Two of these parts, one at each side, carry the three shelves of a hospital cart above its base. Measure from the foot's lower front corner. The base's side offers M5 threads 18, 71 and 124 mm back, at heights of 10, 30, 50 and 70 mm, and along each of those four lines they can be moved. A brake needs a clear circle of 54 mm radius, centred 165 mm back and 21 mm below the foot. Just outside, the wheel turns 8.5 mm from the base.

Shelf undersides come at 292, 572 and 852 mm. The shelves reach from 215 mm ahead of the foot's front corner, the top one from 220 mm, to 220 mm behind it. Each shelf carries 15 kg, and people may push sideways at the top with 100 N. The front third of the shelves should stay open to hands. One person must be able to set the finished rack on the base. The cart is wiped with disinfectant; 24 parts a year.

The wheel sets the thickness. A 4 mm plate with low M5 heads takes about 7 mm of the 8.5 mm; a 6 mm plate would rub. Edge-on, such a plate is stiff fore and aft. Sideways, two free plates would bend about 50 mm under 100 N, so the shelves are welded in to make a frame.

The plate is 143 mm wide just above the brake's cut-out, 131 mm in the middle and 150 mm at the top. Its front edge curves back by up to 84 mm, which opens the sides of the lower shelves to hands.

Twelve screws hold the foot. The brake's arch would cut the lowest rear hole, so that one moves forward to 106 mm. The lowest holes at 18 and 71 mm are open below, so the rack drops onto loose screws, guided by 1 mm bevels ground along the foot. The rest is one laser cut in mild steel, powder-coated after welding.

The model, in FreeCAD:

```python
"""Upright, lying flat: x runs back and y up from the foot's lower front corner; z = 0 is the middle of its thickness."""

import math

import FreeCAD as App
import Part
from FreeCAD import Vector

BASE_Z = 110
RAIL_H = 80
SLOT_PITCH = 20
SLOT_ROWS = [SLOT_PITCH * (k - 1.5) for k in range(4)]
PLATE = 3
EDGE_R = 2
CLEAR = {3: 3.4, 4: 4.5, 5: 5.5, 6: 6.6, 8: 9}
UPRIGHT_T = 4
FOOT_LEAD_IN = 1
SHELF_TOPS = (405, 685, 965)
UPRIGHT_H, FOOT_H, BELLY_H = SHELF_TOPS[2] - PLATE - BASE_Z, RAIL_H, 455
FRONT_EDGE, REAR_EDGE = (0, 84, -14), (143, 215, 136)  # distance back at foot, belly and top
UPRIGHT_COLUMNS = (18, 71, 124)
ARCH_SCREW_Y = 106  # the lowest screw of the rear column stands ahead of the brake's arch, behind the tyre
UPRIGHT_HOLES = [(ARCH_SCREW_Y if (y, row) == (UPRIGHT_COLUMNS[2], SLOT_ROWS[0]) else y, row) for y in UPRIGHT_COLUMNS for row in SLOT_ROWS]
HANGER_COLUMNS, HANGER_MOUTH = UPRIGHT_COLUMNS[:2], 8  # their lowest holes are open below: the rack drops onto these screws
TYRE_D = 178
WHEELBASE = 330
AXLE_Z = TYRE_D / 2
BRAKE_D = 104
ARCH_Y, ARCH_R = WHEELBASE / 2, BRAKE_D / 2 + 2

edge = UPRIGHT_T / 2


def line(a, b):
    return Part.LineSegment(a, b).toShape()


def arc(a, b, c):
    return Part.Arc(a, b, c).toShape()


def plate(edges):
    return Part.Face(Part.Wire(edges)).extrude(Vector(0, 0, UPRIGHT_T))


def upright_blank():
    heights = (FOOT_H, BELLY_H, UPRIGHT_H)
    front = [Vector(x, y, -edge) for x, y in zip(FRONT_EDGE, heights)]
    rear = [Vector(x, y, -edge) for x, y in zip(REAR_EDGE, heights)]
    corner = Vector(FRONT_EDGE[0], 0, -edge)
    heel = Vector(REAR_EDGE[0], 0, -edge)
    round_start = corner + Vector(0, EDGE_R, 0)
    round_end = corner + Vector(EDGE_R, 0, 0)
    m = EDGE_R * (1 - math.sqrt(0.5))
    return plate([
        line(front[0], round_start),
        arc(round_start, corner + Vector(m, m, 0), round_end),
        line(round_end, heel),
        line(heel, rear[0]),
        arc(*rear),
        line(rear[2], front[2]),
        arc(front[2], front[1], front[0]),
    ])


def hanger_slot(y):
    r, lowest = CLEAR[5] / 2, RAIL_H / 2 + SLOT_ROWS[0]
    flank = [(r, lowest), (r, 3), (HANGER_MOUTH / 2, 0)]
    right = [Vector(y + u, v, -edge) for u, v in flank]
    left = [Vector(y - u, v, -edge) for u, v in flank]
    return plate([
        arc(left[0], Vector(y, lowest + r, -edge), right[0]),
        line(right[0], right[1]),
        line(right[1], right[2]),
        line(right[2], left[2]),
        line(left[2], left[1]),
        line(left[1], left[0]),
    ])


upright = upright_blank()
upright = upright.cut(Part.makeCylinder(ARCH_R, UPRIGHT_T, Vector(ARCH_Y, AXLE_Z - BASE_Z, -edge)))  # over the brake
for y, row in UPRIGHT_HOLES:
    if y in HANGER_COLUMNS and row == SLOT_ROWS[0]:
        upright = upright.cut(hanger_slot(y))
    else:
        upright = upright.cut(Part.makeCylinder(CLEAR[5] / 2, UPRIGHT_T, Vector(y, RAIL_H / 2 + row, -edge)))

for s in (-1, 1):
    a = Vector(0, 0, s * edge)
    b = Vector(0, 0, s * (edge - FOOT_LEAD_IN))
    c = Vector(0, FOOT_LEAD_IN, s * edge)
    lead_in = Part.Face(Part.makePolygon([a, b, c, a])).extrude(Vector(REAR_EDGE[0], 0, 0))
    upright = upright.cut(lead_in)

result = upright
Part.show(result)
```
